This link carries a robot's wrist. It sits between a round hub (z = 0) and the wrist housing (z = 263 mm), and turns with both.

- Both neighbours have an 88 mm spigot, 4 mm long, and a 4 mm dowel standing out 6 mm at 53 mm radius: at 0° on the hub, at 180° on the wrist.
- Eight M5 screws come through the hub on a 106 mm circle, the first at 22.5°, and reach 8 mm into this link.
- The wrist housing has eight M5 threads at the same angles, on a 107.2 mm circle at its face. Their axes lean 8° outward toward the hub.
- A coil of cables inside swings out to 39 mm radius.
- Worst loads: 412 N m bending, 98 N m twist.
- Keep it light, as it hangs far out on the arm.
- Oil mist. 300 a year.

Light weight and flanges at both ends point to an aluminium casting: A356, sand cast over a core and then turned. Cutting the flanges from solid bar would turn most of it into chips.

The 84 mm bore leaves 3 mm round the cable coil. Outside it is 96 mm, a 6 mm wall. Its section modulus is about 35,900 mm³, so 412 N m gives 11.5 MPa and 98 N m of twist 1.4 MPa.

At the hub a 122 mm flange takes the eight blind M5 threads, and flares down into the tube. At the wrist a 120 mm collar, 10 mm thick, has a conical back square to the leaning screws. The lean matters: a driver parallel to the tube at 55 mm radius would hit the 61 mm rear flange, while at 8° it passes outside.

Each end is bored 88 mm, 5 mm deep for the 4 mm spigot, and has one dowel hole.

CAD program (FreeCAD, mm):

```python
"""Forearm tube."""

import math
import FreeCAD as App
import Part
from FreeCAD import Vector

FOREARM_L = 650
LEAD = 0.5
FIT = 0.04
PITCH = {3: 0.5, 4: 0.7, 5: 0.8, 6: 1, 8: 1.25, 10: 1.5, 12: 1.75, 14: 2, 16: 2}
CLEAR = {3: 3.4, 4: 4.5, 5: 5.5, 6: 6.6, 8: 9, 10: 11, 12: 13.5, 14: 15.5, 16: 17.5}
Z = Vector(0, 0, 1)

WAVE_J4_OUT = 21


def polar(r, angle):
    return r * math.cos(math.radians(angle)), r * math.sin(math.radians(angle))


def ring(pcd, count, start=0, z=0):
    return [Vector(*polar(pcd / 2, start + 360 * k / count), z) for k in range(count)]


J4_SEAT_X = 130
J4_HUB_R = 61
J4_HUB_T = 12
FORE_SPIGOT = 88
FORE_SPIGOT_L = 4
FORE_R, FORE_BORE, FORE_FLANGE_T, FORE_FLARE, COLLAR_R, COLLAR_T, FORE_PCD = 48, 84, 12, 28, 60, 10, 106
FORE_RING = (8, 22.5)  # the screws at each end of the tube: count and first angle
COLLAR_PCD, COLLAR_LEAN = 110, 8  # at their heads; they lean away from the tube, so that a straight driver passes its flare
COLLAR_SLOPE = math.tan(math.radians(COLLAR_LEAN))
WRIST_REAR = -224  # the wrist housing's rear face, from the wrist centre
FORE_START = J4_SEAT_X + WAVE_J4_OUT + J4_HUB_T
FORE_L = FOREARM_L + WRIST_REAR - FORE_START
FORE_DOWEL, FORE_DOWEL_L = 4, 12  # one clocks each end of the tube


def half_section(points):
    """The (radius, z) outline of a round piece, to revolve about z. A point's third number rounds its corner."""
    corners = [Vector(p[0], 0, p[1]) for p in points]
    bends = []
    for k, p in enumerate(points):
        here = corners[k]
        if len(p) < 3:
            bends.append([here])
            continue
        r = p[2]
        back = (corners[k - 1] - here).normalize()
        ahead = (corners[(k + 1) % len(corners)] - here).normalize()
        half = back.getAngle(ahead) / 2
        run = r / math.tan(half)
        middle = here + (back + ahead).normalize() * (r / math.sin(half) - r)
        bends.append([here + back * run, middle, here + ahead * run])
    edges = []
    for k, bend in enumerate(bends):
        edges.append(Part.LineSegment(bends[k - 1][-1], bend[0]).toShape())
        if len(bend) == 3:
            edges.append(Part.Arc(*bend).toShape())
    return Part.Face(Part.Wire(edges))


def tapped(places, d, grip):
    """Blind threads for screws that go in by grip. A blind thread's drill runs on past the tap."""
    depth = grip + 1.5 * PITCH[d]
    rooms = []
    for p in places:
        rooms.append(Part.makeCylinder(d / 2, depth, p, Z))
        rooms.append(Part.makeCylinder((d - PITCH[d]) / 2, depth + 2 * PITCH[d], p, Z))
    return rooms


def leaning(places, d, wall, lean):
    """Clearance holes up through a wall, whose lower ends lean outward."""
    rooms = []
    for p in places:
        inward = Vector(-p.x, -p.y, 0).normalize()
        axis = inward * math.sin(math.radians(lean)) + Z * math.cos(math.radians(lean))
        rooms.append(Part.makeCylinder(CLEAR[d] / 2, wall + 1, p - axis, axis))
    return rooms


def collar_back(r):
    """A point of the collar's back, a flat cone that is square to the screws."""
    return r, FORE_L - COLLAR_T + (r - COLLAR_PCD / 2) * COLLAR_SLOPE


def forearm_profile():
    """Outside of the forearm tube, (radius, z) from the J4 hub to the wrist."""
    return [(J4_HUB_R - LEAD, 0), (J4_HUB_R, LEAD), (J4_HUB_R, FORE_FLANGE_T + 2, 4), (FORE_R, FORE_FLANGE_T + FORE_FLARE - 4, 30),
            collar_back(FORE_R), collar_back(COLLAR_R), (COLLAR_R, FORE_L - LEAD), (COLLAR_R - LEAD, FORE_L)]


def bore_profile():
    """Inside of the forearm tube, (radius, z) from the wrist to the J4 hub, with a lead-in at each mouth."""
    r, depth = FORE_SPIGOT / 2, FORE_SPIGOT_L + 1
    return [(r + LEAD, FORE_L), (r, FORE_L - LEAD), (r, FORE_L - depth), (FORE_BORE / 2, FORE_L - depth),
            (FORE_BORE / 2, depth), (r, depth), (r, LEAD), (r + LEAD, 0)]


FORE_DOWELS = [Part.makeCylinder((FORE_DOWEL + FIT) / 2, FORE_DOWEL_L / 2 + 1, Vector(x, 0, z), axis)
               for x, z, axis in ((FORE_PCD / 2, 0, Z), (-FORE_PCD / 2, FORE_L, -Z))]
FORE_REAR = tapped(ring(FORE_PCD, *FORE_RING), 5, 8)
FORE_FRONT = leaning(ring(COLLAR_PCD, *FORE_RING, FORE_L - COLLAR_T), 5, COLLAR_T + 1, COLLAR_LEAN)

tube = half_section([*forearm_profile(), *bore_profile()]).revolve(Vector(0, 0, 0), Z, 360)
tube = tube.cut([*FORE_REAR, *FORE_FRONT, *FORE_DOWELS])

result = tube
Part.show(result)
```
